At the tail of a tracked demolition robot, hoses run behind an 80 × 74 mm window in an upright 8 mm frame plate, and this cover must keep stones over 10 mm out while leaving at least 15 cm² open for air and drainage. Taking the window's centre as datum, the plate has four M8 threads at ±108 mm across and ±36 mm up and down, and is flat for 180 mm to each side, 65 mm up and 90 mm down. It gets rain, mud and knocks from rubble, comes off for hose work, and 60 are needed a year.

A flat sheet is enough, so I laser cut it from 3 mm DC01, tumble the edges and powder coat it. Thinner sheet would do for the air, but this one stands beside rubble.

The cover is 240 × 96 mm, which leaves 12 mm from each screw's centre to the edges. Its 9 mm holes give the M8 screws 1 mm of play.

Slots 7 mm wide keep out the 10 mm stones, and 7 mm bars between them keep the sheet stiff. Each slot is 60 mm high, inside the window's 74 mm. Five of them open fully onto the window, 5 × 409 = 2,050 mm², or 20 cm². The row carries on to thirteen slots across the cover; the outer ones lie against the frame plate and pass next to no air.

The model, in build123d:

```python
"""Hatch."""

from build123d import *

T3 = 3.04
CLEAR = {3: 3.2, 5: 5.5, 6: 6.6, 8: 9, 10: 11, 12: 13.5, 16: 17.5, 20: 22}
HATCH = (240, 96)
HATCH_SCREWS = (216, 72)


def holes(d, *centres):
    """Through holes along z."""
    with Locations(*centres):
        Hole(d / 2, 1500)


def corners_of(size, centre=(0, 0)):
    return [(centre[0] + i * size[0] / 2, centre[1] + j * size[1] / 2) for i in (-1, 1) for j in (-1, 1)]


with BuildPart() as part:
    with BuildSketch():
        RectangleRounded(*HATCH, 8)
        with GridLocations(14, 0, 13, 1):
            SlotOverall(60, 7, rotation=90, mode=Mode.SUBTRACT)
    extrude(amount=T3)
    holes(CLEAR[8], *corners_of(HATCH_SCREWS))

result = part.part
```
